This part closes the back of a traction motor, carries its rear bearing and gives the holding brake the face it rubs on. It is clamped between the motor's spindle and a cast bracket, so the wheel's 3.1 kN and a moment of 173 N m pass through it.

Datum: the spindle's flange face, z toward the brake; angles from the top.
- Spindle: flange 104 mm, collar 79.96 mm standing 3 mm proud. On a 92 mm circle, six M6 threads from 30° and three M4 from 60°.
- Coil ends: 47 to 71 mm across, up to z = 5.5. Rotor: up to z = 2.5.
- Bearing 6001 (28 × 8) at z = 4 to 12, then a spring washer of 1.4.
- Bracket: seat at z = 6, bore 78.
- Brake: face at z = 15, disc 57 mm across, three M4 screws on 66 mm from 60°, 2 N m.
- Lead way at 0°: 16 mm wide, from 27 to 49 mm radius.

600 a year.

A brake face and a clamped joint both want steel, and the part is round, so it is turned from C45.

The rim between spindle and bracket is 6 mm thick. Six M6 at about 8 kN each hold 0.15 × 48 = 7.2 kN by friction, over twice the wheel's load. A recess of 80 mm centres on the collar. It is 3.5 mm deep for a 3 mm collar, so only the flange bears. Recess and bearing seat are turned in one chucking, which keeps the rotor central.

The coil ends and the bearing want the same length. I let the coils lie round the bearing: a ring pocket, 7 mm deep from the flange face, surrounds a 36 mm boss and leaves 1.5 mm beyond the coils. Behind it, 8 mm of steel takes the brake screws' threads.

A 77.96 mm pilot enters the bracket. Three countersunk holes let the shield be screwed to the spindle before the bracket goes on. The lead slot is milled through. Its inner end lies 27 mm from the axis and the brake's disc reaches 28.5 mm, so the slot cuts 1.5 mm into the track of the lining. A sharp edge there would scrape the lining, so on the brake face the slot's edge is rounded to 0.4 mm. That is just less than the pilot's 0.5 mm chamfer, in which the round runs out.

The part in build123d (millimetres):

```python
"""Brake shield.

The part's z = 0 is the spindle's flange face, and its x points to the top. X_ sizes are stations along the wheel's axle,
where that face lies at X_SHIELD = 21. LEG stands for the bracket.
"""

from math import atan2, cos, degrees, radians, sin, tan
from typing import NamedTuple
from build123d import *

class Turned(NamedTuple):
    """A stepped round piece. Each step is (diameter, station where it ends); the piece's z = 0 is at start."""
    start: float
    outside: list
    inside: list = ()
    edge: float = 0.5  # lead-in chamfer on every outer corner
    taper: tuple = ()  # a seal's lead-in, in place of one such chamfer: side (1 outside, -1 bore), station, diameter there, angle

    @property
    def length(self):
        return self.outside[-1][1] - self.start


class Holes(NamedTuple):
    """Equal holes along z from a face: "drill", "ream", "tap", or "slot" for a dowel. A negative depth goes down."""
    kind: str
    d: float
    spots: list
    face: float
    depth: float
    blind: bool = False
    counterbore: tuple = ()  # diameter, depth
    countersink: float = 0


def polar(r, angle):
    return r * cos(radians(angle)), r * sin(radians(angle))


def ring_of(circle_d, count, first=0):
    return [polar(circle_d / 2, first + 360 * k / count) for k in range(count)]


PILOT = 0.04  # play of a pilot or a plain journal, off the shaft
SEAT = 0.015  # a turning outer bearing ring's seat is so much tight (M7); a ring that floats or stands still has so much play
DOWEL_FLOAT = 0.3
MOUTH = 0.3  # chamfer of tapped and reamed holes
DRILL_POINT = 140
PITCH = {3: 0.5, 4: 0.7, 5: 0.8, 6: 1, 8: 1.25, 16: 1.5}  # ISO 261; M16 is a fine thread
CLEARANCE = {3: 3.4, 4: 4.5, 5: 5.5, 6: 6.6, 8: 9}  # ISO 273
B6001 = (12, 28, 8)
WAVE_28 = (27.6, 23, 1.4)
TRACTION_MOTOR = (76, 44, 20, 35)  # stator outside and bore, rotor bore, stack
WINDING = 5
ROTOR_OVERHANG = 2
END_GAP, COIL_ROOM_D = 1.5, TRACTION_MOTOR[0] - 3  # room beyond the coil ends and the rotor; the bore round the coil ends
X_MOTOR_ROOM = -20
X_SHIELD = 21
X_LEG = 27
X_BRAKE = 36
X_STATOR = X_MOTOR_ROOM + END_GAP + WINDING
X_STATOR_END = X_STATOR + TRACTION_MOTOR[3]
X_ROTOR_END = X_STATOR_END + ROTOR_OVERHANG
X_COILS_END = X_STATOR_END + WINDING
X_REAR_BEARING, X_COIL_POCKET = X_ROTOR_END + END_GAP, X_COILS_END + END_GAP
COLLAR_D = 80
COLLAR_RECESS = 3.5
BEARING_BOSS_D = 36  # the rear coil ends lie round this boss, in a ring pocket of the shield
FLANGE_D, LEG_BORE, LEG_CIRCLE = 104, 78, 92
LEG_SCREWS, SHIELD_SCREWS = ring_of(LEG_CIRCLE, 6, 30), ring_of(LEG_CIRCLE, 3, 60)
BRAKE_SCREWS = ring_of(66, 3, 60)
BRAKE_SHIELD = Turned(X_SHIELD, [(FLANGE_D, X_LEG), (LEG_BORE - PILOT, X_BRAKE)],
                      [(COLLAR_D, X_SHIELD + COLLAR_RECESS), (B6001[1] + SEAT, X_REAR_BEARING + B6001[2] + WAVE_28[2]), (20, X_BRAKE)])
BRAKE_SHIELD_HOLES = [Holes("drill", CLEARANCE[6], LEG_SCREWS, X_LEG - X_SHIELD, X_SHIELD - X_LEG),
                      Holes("drill", CLEARANCE[4], SHIELD_SCREWS, X_LEG - X_SHIELD, X_SHIELD - X_LEG, countersink=9.4),
                      Holes("tap", 4, BRAKE_SCREWS, BRAKE_SHIELD.length, X_COIL_POCKET - X_BRAKE)]
LEAD_WAY_W, LEAD_WAY_R = 16, (35, 41)  # width, and radii of the slot's two end centres; the plug on the stator's leads passes through it
LEAD_WAY_ROUND = 0.4  # of the slot's edge on the brake face, to spare the lining; less than the pilot's chamfer, in which it runs out


def step_points(piece, side):
    """(radius, z) along the outside (side 1) or the bore (side -1), with the outer corners chamfered."""
    steps = (piece.outside if side > 0 else piece.inside) or [(0, piece.outside[-1][1])]
    points, low = [], 0
    for k, (d, end) in enumerate(steps):
        r, high = d / 2, end - piece.start
        rises = [side * (r - steps[n][0] / 2) if 0 <= n < len(steps) else r for n in (k - 1, k + 1)]
        first, last = [min(piece.edge, rise / 2.5) if r and rise > 0.2 else 0 for rise in rises]
        run = first
        if piece.taper[:2] == (side, piece.start + low):
            first = abs(r - piece.taper[2] / 2)
            run = first / tan(radians(piece.taper[3]))
        points += [(r - side * first, low), (r, low + run)] if first else [(r, low)]
        points += [(r, high - last), (r - side * last, high)] if last else [(r, high)]
        low = high
    return points


def half_section(points):
    with BuildSketch(Plane.XZ) as section:
        with BuildLine():
            Polyline(*points, close=True)
        make_face()
    return section.sketch


def turned_section(piece):
    return half_section(step_points(piece, 1) + step_points(piece, -1)[::-1])


def pilot_drill(holes):
    """Diameter and full depth of the drill that opens these holes."""
    deep = abs(holes.depth)
    if holes.kind == "tap":
        return round(holes.d - PITCH[holes.d] + 0.001, 1), deep + 1.6 * PITCH[holes.d] * holes.blind
    return (round(holes.d - 0.2, 1), deep + 0.6 * holes.blind) if holes.kind in ("ream", "slot") else (holes.d, deep)


def mouth_d(holes):
    return holes.countersink or (holes.d + 2 * MOUTH if holes.kind != "drill" else 0)


def hole_shape(holes):
    """One hole, from its face at z = 0: counterbore or chamfer, barrel and drill point. A slot is drawn out along x."""
    r, deep, way = holes.d / 2, abs(holes.depth), holes.depth / abs(holes.depth)
    if holes.counterbore:
        points = [(holes.counterbore[0] / 2, 0), (holes.counterbore[0] / 2, holes.counterbore[1]), (r, holes.counterbore[1])]
    else:
        points = [(mouth_d(holes) / 2, 0), (r, mouth_d(holes) / 2 - r)] if mouth_d(holes) else [(r, 0)]
    drill_d, drill_deep = pilot_drill(holes)
    if holes.blind:
        points += [(r, deep), (drill_d / 2, deep), (drill_d / 2, drill_deep), (0, drill_deep + drill_d / 2 / tan(radians(DRILL_POINT / 2)))]
    else:
        points += [(r, deep), (0, deep)]
    with BuildPart() as hole:
        revolve(half_section([(0, 0)] + [(x, way * z) for x, z in points]), Axis.Z)
        if holes.kind == "slot":
            with BuildSketch():
                SlotCenterToCenter(DOWEL_FLOAT, holes.d)
            extrude(amount=holes.depth)
            for z, width in ((0, mouth_d(holes)), (way * MOUTH, holes.d)):
                with BuildSketch(Plane.XY.offset(z)):
                    SlotCenterToCenter(DOWEL_FLOAT, width)
            loft(ruled=True)
    return hole.part


def drill(hole_sets, plane=Plane.XY):
    for holes in hole_sets:
        shape = hole_shape(holes)
        with Locations(*[plane.location * Pos(x, y, holes.face) * Rot(0, 0, degrees(atan2(y, x)) if holes.kind == "slot" else 0) for x, y in holes.spots]):
            add(shape, mode=Mode.SUBTRACT)


def lead_way():
    with BuildSketch() as way:
        SlotCenterPoint((sum(LEAD_WAY_R) / 2, 0), (LEAD_WAY_R[1], 0), LEAD_WAY_W)
    return way.sketch


with BuildPart() as shield:
    revolve(turned_section(BRAKE_SHIELD), Axis.Z)
    with BuildSketch():
        Circle(COIL_ROOM_D / 2)
        Circle(BEARING_BOSS_D / 2, mode=Mode.SUBTRACT)
    extrude(amount=X_COIL_POCKET - X_SHIELD, mode=Mode.SUBTRACT)
    extrude(lead_way(), amount=BRAKE_SHIELD.length, mode=Mode.SUBTRACT)
    slot_end = (LEAD_WAY_R[0] - LEAD_WAY_W / 2, 0, BRAKE_SHIELD.length)  # on the brake face, in the lining's track
    fillet(shield.edges().sort_by_distance(slot_end)[0], LEAD_WAY_ROUND)  # it follows the edge along the slot's sides too
    drill(BRAKE_SHIELD_HOLES)

result = shield.part
```
